This is one half of a feed cover, split on the rail's vertical centre plane; 20,000 a year. Heights are from the rail's underside, lengths from its feed end.

The rail is 44 × 56 mm with 3 mm corners. The lips of its slot hang 6 mm below it and reach 13.5 mm from the split. It has a 3.8 mm side hole at height 7, 7 mm back from its end. Copper strips stand out 12.5 mm: three on this side, 16.25 mm from the split, at heights 14, 27.5 and 41, and one on the split at 50.25. Screwed lugs 7 mm wide sit on them; their necks are 3.6 mm wide, and their barrels start 15.3 mm out. Strips must not shift lengthwise, and poles at 380 V need separating.

An M32 gland enters the end at height 28, and 6 mm² cores need about 40 mm from barrels to end wall. A sliding carrier, reaching 4 mm below the rail, must stop just past the rail's end; its knock goes into the rail. Moulds have no side cores.

A split on the centre plane lets the half drop over finished wiring and pull straight from a two-plate mould. ABS V0, 1.8 mm thick, gives a flame-retardant shell.

A collar grips the rail with 0.2 mm play at the side and 0.45 mm above and below. Beyond the rail's end the shell bulges to 33 mm from the split and 71 mm high, for terminals and bending cores. The end wall carries half of a 32.3 mm gland hole.

Inside, a 1.4 mm comb stands between strip ends and lug barrels, with under 1 mm to each, so the strips are held both ways. Its 5 mm notches pass the lug necks. Barriers 1.2 mm thick separate the poles.

Across the lips, the floor begins 0.7 mm past the rail and stops the carrier. A 3.55 mm peg in the rail's hole takes the knock. Three ears with 3.4 mm holes take M3 screws, two above and one below.

The model, in FreeCAD:

```python
"""Cover back.

The solid's x runs from the cover's middle, 25 mm past the rail's feed end, and away from the rail;
y runs from the split, z from the rail's underside. RAIL_L, PEG_X, STOP_X and COVER_X count from the rail's other end.
"""

import math

import FreeCAD as App
import Part
from FreeCAD import Vector

CORE_DRAFT = 0.6
RAIL_L, RAIL_W, RAIL_H, RAIL_R, RAIL_WALL = 151, 44, 56, 3, 2  # the far end lies in the cover's collar
LIP_DROP = 6
LIP_REACH = 13.5
CLAW_PLAY = 0.3
STRIP_T = 1.5
STRIP_DEPTH = 5.75
LEVELS = (41, 27.5, 14)
TAB = 12.5
STRIP_Y = RAIL_W / 2 - STRIP_DEPTH
STRIP_Z = RAIL_H - STRIP_DEPTH
LUG_T = 1
COVER_X, COVER_L, COVER_WALL, COVER_PLAY, SIDE_PLAY = 176, 81, 1.8, 0.45, 0.2
BULGE_L, BULGE_Y, BULGE_TOP, SHOULDER_R, BELLY_R, BULGE_EDGE = 50, 33, 71, 22, 12, 4.5
EAR_T, EAR_R, EAR_X, EAR_Z, EAR_PAD_D, EAR_PAD_H, M3_HOLE = 2.5, 9, 33, 64.5, 8, 0.8, 3.4
PEG_X, PEG_Z, PEG_HOLE, PEG_PLAY = 144, 7, 3.8, 0.25  # a peg in the rail's side takes the carrier's knock
LOW_EAR_Z, LOW_EAR_R = -7.5, 5.5  # a third screw shuts the lower seam
EARS = [(-EAR_X, EAR_Z), (EAR_X, EAR_Z), (EAR_X, LOW_EAR_Z)]
STOP_X = RAIL_L + 0.7  # edge of the floor, clear of the rail's sawn end
COMB_X, COMB_T, COMB_NOTCH, COMB_PLAY = RAIL_L + TAB + 1.3 - COVER_X, 1.4, 5, 0.5  # a comb between strip ends and lug barrels anchors the strips
BARRIER_X, BARRIER_L, BARRIER_T, BARRIER_Y = COMB_X - 4.3, 17, 1.2, 6  # barriers between the poles
HALF_PITCH = (LEVELS[0] - LEVELS[1]) / 2
BARRIERS = [LEVELS[2] - HALF_PITCH, *[z + HALF_PITCH for z in LEVELS], STRIP_Z + 9]
END_RECESS, GLAND_HOLE = 1.5, 32.3  # end wall with a hole for an M32 gland, which grips a 7 x 6 mm2 cable

BACK = Vector(0, 1, 0)


def drafted(x, width, low, high, depth, taper=CORE_DRAFT, start=0):
    """Block centred on x, from z = low to z = high, that narrows towards the back."""
    shrink = depth * math.tan(math.radians(taper))
    left, right = x - width / 2, x + width / 2
    return Part.makeWedge(left, start, low, low + shrink, left + shrink,
                          right, start + depth, high, high - shrink, right - shrink)


def back_edges(shape, y):
    """Edges along x at depth y, from the lowest to the highest."""
    edges = [e for e in shape.Edges if e.BoundBox.ZLength < 0.01 and abs(e.CenterOfMass.y - y) < 0.01]
    return sorted(edges, key=lambda e: e.CenterOfMass.z)


def cover_bulge(inset):
    low, high = -COVER_PLAY - COVER_WALL + inset, BULGE_TOP - inset
    depth = BULGE_Y - inset
    bulge = drafted(0, BULGE_L - 2 * inset, low, high, depth)
    for end, radius in ((-1, SHOULDER_R), (0, BELLY_R)):
        bulge = bulge.makeFillet(radius - inset, [back_edges(bulge, depth)[end]])
    ends = sorted(bulge.Faces, key=lambda f: f.CenterOfMass.x)
    rim = [e for e in ends[0].Edges + ends[-1].Edges if e.CenterOfMass.y > 1]
    return bulge.makeFillet(BULGE_EDGE - inset, rim)


def cover_collar(inset, start, end):
    proud = COVER_WALL - inset
    depth = RAIL_W / 2 + SIDE_PLAY + proud
    collar = drafted((start + end) / 2, end - start, -COVER_PLAY - proud, RAIL_H + COVER_PLAY + proud, depth)
    return collar.makeFillet(RAIL_R + proud, back_edges(collar, depth))


def cover_ear(x, width, root, tip, radius):
    """Drafted ear from z = root to z = tip, with round corners at the tip."""
    shrink = EAR_T * math.tan(math.radians(CORE_DRAFT))
    turn = tip - math.copysign(radius, tip - root)
    left, right = x - width / 2, x + width / 2
    low, high = sorted((root, tip))
    middle = Part.makeWedge(left + radius, 0, low, low + shrink, left + radius,
                            right - radius, EAR_T, high, high - shrink, right - radius)
    low, high = sorted((root, turn))
    sides = Part.makeWedge(left, 0, low, low, left + shrink,
                           right, EAR_T, high, high, right - shrink)
    corners = [Part.makeCone(radius, radius - shrink, EAR_T, Vector(cx, 0, turn), BACK)
               for cx in (left + radius, right - radius)]
    return middle.fuse([sides] + corners).removeSplitter()


def cover_notch():
    """The floor clears the slot's lips; the notch's end stops the carrier."""
    return drafted(STOP_X - COVER_X - COVER_L / 2, COVER_L, -LIP_DROP, LIP_DROP, LIP_REACH + COVER_PLAY)


def cover_comb():
    lug_top = STRIP_T + LUG_T + COMB_PLAY
    comb = drafted(COMB_X, COMB_T, -LIP_DROP, BULGE_TOP, BULGE_Y, -CORE_DRAFT)
    for top, height, depth in [(LEVELS[0] + HALF_PITCH, RAIL_H, STRIP_Y - CLAW_PLAY), (STRIP_Z + lug_top, RAIL_H, COMB_NOTCH / 2),
                               *[(z + COMB_NOTCH / 2, COMB_NOTCH, STRIP_Y + lug_top) for z in LEVELS]]:
        # the middle is open, and notches pass the lugs' necks
        comb = comb.cut(drafted(COMB_X, BARRIER_L, top - height, top, depth))
    barriers = [drafted(BARRIER_X, BARRIER_L, z - BARRIER_T / 2, z + BARRIER_T / 2, BULGE_Y, -CORE_DRAFT, BARRIER_Y)
                for z in BARRIERS]
    comb = comb.fuse(barriers).removeSplitter()
    return comb.common(cover_bulge(COVER_WALL / 4))


def make_cover_back():
    end = COVER_L / 2
    cover = cover_collar(0, -end, end)
    cover = cover.fuse([
        cover_ear(0, COVER_L, RAIL_H, BULGE_TOP, EAR_R),
        cover_ear(EAR_X, 2 * LOW_EAR_R, LOW_EAR_Z + 3 * LOW_EAR_R, LOW_EAR_Z - LOW_EAR_R, EAR_PAD_D / 2),
    ]).removeSplitter()
    cover = cover.fuse(cover_bulge(0)).removeSplitter()
    pads = [Part.makeCylinder(EAR_PAD_D / 2, EAR_PAD_H, Vector(x, EAR_T, z), BACK) for x, z in EARS]
    cover = cover.fuse(pads).removeSplitter()

    cover = cover.cut(cover_bulge(COVER_WALL))
    cover = cover.cut(cover_collar(COVER_WALL, -COVER_L, end - END_RECESS - COVER_WALL))
    cover = cover.cut(cover_collar(COVER_WALL, end - END_RECESS, COVER_L))
    cover = cover.cut(cover_notch()).removeSplitter()
    cover = cover.fuse(cover_comb()).removeSplitter()

    for x, z in EARS:
        cover = cover.cut(Part.makeCylinder(M3_HOLE / 2, EAR_T + EAR_PAD_H + 2, Vector(x, -1, z), BACK))
    cover = cover.cut(Part.makeCylinder(GLAND_HOLE / 2, end, Vector(0, 0, RAIL_H / 2), Vector(1, 0, 0)))
    peg = Part.makeCylinder((PEG_HOLE - PEG_PLAY) / 2, RAIL_WALL + SIDE_PLAY,
                            Vector(PEG_X - COVER_X, RAIL_W / 2 - RAIL_WALL, PEG_Z), BACK)
    return cover.fuse(peg).removeSplitter()


result = make_cover_back()
Part.show(result)
```
